This lid closes a servo motor's terminal box and leads two cables in from the rear. Datum: centre of the box's top face, y rearward, z up.

- The face is 56 by 77 mm, with M4 threads 11 mm deep at (±23.5, ±33.5). A foam gasket 1.5 mm thick must be squeezed to exactly 1 mm.
- Inside, a power plug of 20.4 by 14 mm, 26 mm wide over its latches, stands up to z = 13.7, centred at y = -10. The cores of its cable must bend above it towards the rear.
- The cables are 15 mm across at x = 6.5 and 9 mm at x = -10.5. Each passes a rubber cone 5 mm long that tapers 9° a side from 18.9 or 12.9 mm. A plate of 55.8 by 21.5 mm drives both cones in, with M3 screws at x = ±24, level with the cables.

There are 28 mm of room above the face. Expect water jets. Quantity: 6,000 a year.

Two jobs meet here, a cover and a cable clamp, and one die casting in A380 does both. A slide forms the cable seats from the rear; only the screw holes are drilled and the M3 threads tapped.

The lid is 27 mm high with walls of about 2.5 mm. That leaves 11.8 mm over the power plug for the cores to bend. A flange 10 mm high carries the M4 screws, and the hood steps inward at each corner to clear their heads.

The seats taper at the cones' 9° and open at 18.6 and 12.6 mm, so each cone is squeezed by 0.15 mm a side. They are 9 mm deep, which leaves travel beyond the 5 mm cones. Between their mouths 1.4 mm of metal remains. The outlet block matches the plate, 55.8 by 21.5 mm.

Stops 1 mm high beside the four screws meet the box and set the gasket's thickness however hard the screws are driven.

The part in build123d (millimetres):

```python
"""Box lid. Its underside lies on z = 0, which is 1 mm above the box's top face once the lid is fitted."""

import math
from functools import cache
from build123d import *

CLEARANCE = {3: 3.4, 4: 4.5, 5: 5.5}
BOX_W = 56
BOX_L = 77
STEP = 0.2  # between neighbouring faces of the box that are cast or cut apart
BOX_SCREW_X, BOX_SCREW_Y = 23.5, 33.5
GASKET_GAP = 1
LID_FLANGE, LID_H, LID_WALL, HOOD_W, HOOD_DRAFT, HOOD_EDGE, HOOD_ROOT = 10, 27, 2.5, 51, 2.5, 2.4, 0.6
OUTLET_W = BOX_W - STEP
OUTLET_H = 21.5
OUTLET_T = 6
OUTLET_FROM = BOX_L / 2 + STEP
OUTLET_TO = OUTLET_FROM + OUTLET_T
THROAT_W = 33.6  # inside the lid, between its rear screws
ENTRY_M = 3
ENTRY_SCREW_X = 24
ENTRIES = {"Power": (15, 6.5), "Feedback": (9, -10.5)}  # diameter and place of the screened cables 4G2.5 + 1 pair and 5 pairs
CONE_WALL = 1.8
CONE_ANGLE = 9
SEAT_L = 9
CABLE_PLAY = 0.4
OUTLET_MID = LID_H - OUTLET_H / 2
UP = (Align.CENTER, Align.CENTER, Align.MIN)


def corners(x, y):
    return [(x, y), (-x, y), (-x, -y), (x, -y)]


def slope(length, angle):
    return length * math.tan(math.radians(angle))


def mirrored(half):
    """An outline from its right half."""
    return half + [(-p[0], *p[1:]) for p in reversed(half)]


def outline(points):
    """A sketch through (x, y) or (x, y, corner radius)."""
    area = sum(a[0] * b[1] - a[1] * b[0] for a, b in zip(points, points[1:] + points[:1]))
    with BuildSketch() as sketch:
        Polygon(*[p[:2] for p in (points if area > 0 else points[::-1])], align=None)
        for x, y, radius in (p for p in points if len(p) == 3):
            fillet(sketch.vertices().sort_by_distance((x, y, 0))[0], radius)
    return sketch.sketch


def section(points):
    return Plane.XZ * outline(points)


def inset(points, by):
    """An anticlockwise outline with all its sides moved inward."""
    moved = []
    for before, (x, y, radius), after in zip(points[-1:] + points, points, points[1:] + points):
        a, b = Vector(x - before[0], y - before[1]).normalized(), Vector(after[0] - x, after[1] - y).normalized()
        shift = Vector(-a.Y - b.Y, a.X + b.X) * (by / (1 + a.dot(b)))
        moved.append((x + shift.X, y + shift.Y, radius - math.copysign(by, a.cross(b).Z)))
    return moved


@cache
def core_pin(d, depth):
    """A tapered hole in a die casting, from z = 0 down: the lead of a drill."""
    with BuildPart() as pin:
        revolve(section([(0, 0), (d / 2, 0), (d / 2 - slope(depth, 3), -depth), (0, -depth)]), Axis.Z)
    return pin.part


BOX_HOLES = corners(BOX_SCREW_X, BOX_SCREW_Y)
LID_STOP = [(2.5, -1.9), (4.1, -1.9), (4.1, 4.6, 2.8), (-1.9, 4.6), (-1.9, 2.5), (2.5, 2.5, 2.4)]  # from its screw


@cache
def lid_room():
    x, y = HOOD_W / 2 - LID_WALL, BOX_L / 2
    plan = mirrored([(13, 4.7 - y, 3), (x + 0.3, 15 - y, 3), (x + 0.3, 24.8, 3), (THROAT_W / 2, 29.2, 3), (THROAT_W / 2, y - 3.2, 2.2)])
    with BuildPart() as room:
        loft([outline(plan), Plane.XY.offset(LID_H - LID_WALL) * outline(inset(plan, slope(LID_H - LID_WALL, 2)))], ruled=True)
        fillet(room.faces().sort_by(Axis.Z)[-1].edges(), 0.9)
    return room.part


@cache
def cable_seats():
    """A conical seat for each cable, which runs on into the lid's room."""
    with BuildPart() as seats:
        for d, x in ENTRIES.values():
            mouth, throat = d / 2 + CONE_WALL, d / 2 + CONE_WALL - slope(SEAT_L, CONE_ANGLE)
            wall = [(x, OUTLET_TO), (x + mouth, OUTLET_TO), (x + throat, OUTLET_TO - SEAT_L), (x + (d + CABLE_PLAY) / 2, OUTLET_TO - SEAT_L - 3), (x, OUTLET_TO - SEAT_L - 3)]
            revolve(Plane.XY.offset(OUTLET_MID) * outline(wall), Axis((x, 0, OUTLET_MID), (0, 1, 0)))
    return seats.part


@cache
def lid_casting():
    x, y, side = HOOD_W / 2, BOX_L / 2, OUTLET_W / 2
    hood = mirrored([(13.8, 2.6 - y, 4.5), (x, 14.3 - y, 4.5), (x, 26, 4), (BOX_SCREW_X - 4.6, 30.4, 3), (BOX_SCREW_X - 4.6, OUTLET_FROM, 3.6), (side, OUTLET_FROM, 3.4), (side, OUTLET_TO + 8, 4)])
    chin = LID_H - OUTLET_H
    with BuildPart() as lid:
        loft([Plane.XY.offset(LID_FLANGE) * outline(hood), Plane.XY.offset(LID_H) * outline(inset(hood, slope(LID_H - LID_FLANGE, HOOD_DRAFT)))], ruled=True)
        fillet(lid.faces().sort_by(Axis.Z)[-1].edges(), HOOD_EDGE)
        with BuildPart(mode=Mode.PRIVATE) as lower:  # the outlet block below the parting
            with BuildSketch(Plane.XY.offset(LID_FLANGE)):
                with Locations((0, OUTLET_FROM + 2)):
                    RectangleRounded(OUTLET_W, 24, 3.4)
            extrude(amount=chin - LID_FLANGE, taper=4)
            fillet(lower.faces().sort_by(Axis.Z)[0].edges(), HOOD_EDGE)
        add(lower.part)
        split(bisect_by=Plane.XZ.offset(-OUTLET_TO), keep=Keep.TOP)
        with BuildSketch(Plane.XY.offset(LID_FLANGE)):
            RectangleRounded(BOX_W, BOX_L, 3)
        extrude(amount=-LID_FLANGE, taper=1.5)
        level = lid.edges().filter_by(Plane.XY).filter_by_position(Axis.Z, LID_FLANGE - 0.01, LID_FLANGE + 0.01)
        fillet([e for e in level if abs(e.center().X) < side - 0.6 and e.center().Y > 1 - y], HOOD_ROOT)
        with BuildSketch():  # stops round the screws
            for sx, sy in corners(1, 1):
                add(outline([(sx * (BOX_SCREW_X + p[0]), sy * (BOX_SCREW_Y + p[1]), *p[2:]) for p in LID_STOP]))
        extrude(amount=GASKET_GAP, dir=(0, 0, -1))
        add(lid_room(), mode=Mode.SUBTRACT)
        add(cable_seats(), mode=Mode.SUBTRACT)
        with Locations(*[(x, y, LID_FLANGE) for x, y in BOX_HOLES]):
            add(core_pin(4.1, LID_FLANGE), mode=Mode.SUBTRACT)
    return lid.part


with BuildPart() as lid:
    add(lid_casting())
    with Locations(*BOX_HOLES):
        Cylinder(CLEARANCE[4] / 2, LID_FLANGE, align=UP, mode=Mode.SUBTRACT)
    with Locations(*[Location((side * ENTRY_SCREW_X, OUTLET_TO, OUTLET_MID), (90, 0, 0)) for side in (-1, 1)]):
        Cylinder(ENTRY_M / 2, OUTLET_T + 1.5, align=UP, mode=Mode.SUBTRACT)

result = lid.part
```
